Design the piston for a double-acting gripper cylinder with a 25 mm bore, working from 1.5 to 7 bar.

Its stops are 19.6 mm apart and the stroke is 6.4 mm. In front it takes the 11.9 mm end of a steel rod, held by an M5 x 12 socket screw from behind (head 8.5 x 5 mm). At the rear it lands on a rubber ring, 17.6 mm outside, held by a bead 12.7 mm in diameter that stands 0.8 mm proud of the rubber.

It carries these bought rings:
- O-ring 21.2 x 2 against the bore
- split PTFE guide ring 25 x 21.9 x 2.5
- split magnet ring 24 x 16 x 3, for the switches
- O-ring 6 x 1, to stop air passing along the screw

Side load on the guide ring is about 116 N. Build rate: 2,000 a year.

Stops and stroke leave 19.6 - 6.4 = 13.2 mm for the length, and three ring grooves fit into it. The piston is turned from 6061-T6 and anodised; aluminium keeps the moving mass low and does not shield the magnet.

The body is 24.6 mm in diameter, 0.2 mm clear of the bore all round, so only the guide ring and seal touch. The guide ring bears about 2 MPa (116 N on 25 x 2.5 mm). The seal groove's floor is 21.4 mm, which squeezes the O-ring 10%, little enough to start at low pressure.

A 12 mm seat, 3 mm deep, centres the rod. In its floor a recess 0.8 mm deep squeezes the small O-ring 20% under the rod's end and shuts the screw hole.

At the rear, a recess 13.5 mm wide and 1.5 mm deep clears the bead, with 0.7 mm to spare for the rubber's squeeze. The screw head sits 0.2 mm below its floor.

CAD program (CadQuery, mm):

```python
"""Piston."""

import cadquery as cq

EDGE = 0.3  # lead-in at mouths and edges
BORE_D = 25
GUIDE_D = 12
PISTON_D, PISTON_L = BORE_D - 0.4, 13.2  # only the wear ring and the seal touch the bore
PISTON_GROOVE_Z, PISTON_GROOVE_D, PISTON_GROOVE_W = 2, 21.4, 2.65  # 10% squeeze, so that it starts at 1.5 bar
WEAR_Z, WEAR_ID, WEAR_GROOVE_W = 5.5, 21.9, 2.65  # groove to ISO 10766
MAGNET_Z, MAGNET_ID, MAGNET_GROOVE_W = 9, 16, 3.15
BOLT_HOLE_D = 5.5
BOLT_HEAD_D = 9
BOLT_HEAD_DEPTH = 6.7
RECESS_D, RECESS_DEPTH = 13.5, 1.5  # clears the cap's bead with the bumper squeezed
PILOT_DEPTH = 3  # seat for the rod's end
BOLT_CORD, BOLT_RING_ID, BOLT_RING_DEPTH = 1, 6, 0.8  # O-ring under the rod's end that shuts the bolt hole, 20% squeeze
BOLT_RING_SEAT_D = BOLT_RING_ID + 2 * BOLT_CORD

piston = cq.Workplane("XY").circle(PISTON_D / 2).extrude(PISTON_L).edges("%CIRCLE").chamfer(EDGE)
for z, diameter, width in (
    (PISTON_GROOVE_Z, PISTON_GROOVE_D, PISTON_GROOVE_W),
    (WEAR_Z, WEAR_ID, WEAR_GROOVE_W),
    (MAGNET_Z, MAGNET_ID, MAGNET_GROOVE_W),
):
    groove = cq.Workplane("XY", origin=(0, 0, z)).circle(PISTON_D).circle(diameter / 2).extrude(width)
    piston = piston.cut(groove)

# Seats for the rod and for the O-ring round the bolt
piston = (
    piston.faces(">Z")
    .workplane(origin=(0, 0, 0))
    .cskHole(GUIDE_D, GUIDE_D + 2 * EDGE, 90, depth=PILOT_DEPTH)
    .faces(">Z")
    .workplane(origin=(0, 0, 0))
    .hole(BOLT_RING_SEAT_D, PILOT_DEPTH + BOLT_RING_DEPTH)
)

# The bolt's head is sunk below the recess in the rear face
mouths = ((0, RECESS_D / 2), (RECESS_DEPTH, BOLT_HEAD_D / 2))
piston = (
    piston.faces("<Z")
    .workplane(origin=(0, 0, 0))
    .cboreHole(BOLT_HEAD_D, RECESS_D, RECESS_DEPTH, depth=BOLT_HEAD_DEPTH)
    .edges("%CIRCLE")
    .filter(lambda e: (round(e.Center().z, 3), round(e.radius(), 3)) in mouths)
    .chamfer(EDGE)
    .faces("<Z")
    .workplane(origin=(0, 0, 0))
    .hole(BOLT_HOLE_D, PISTON_L)
)

result = piston
```
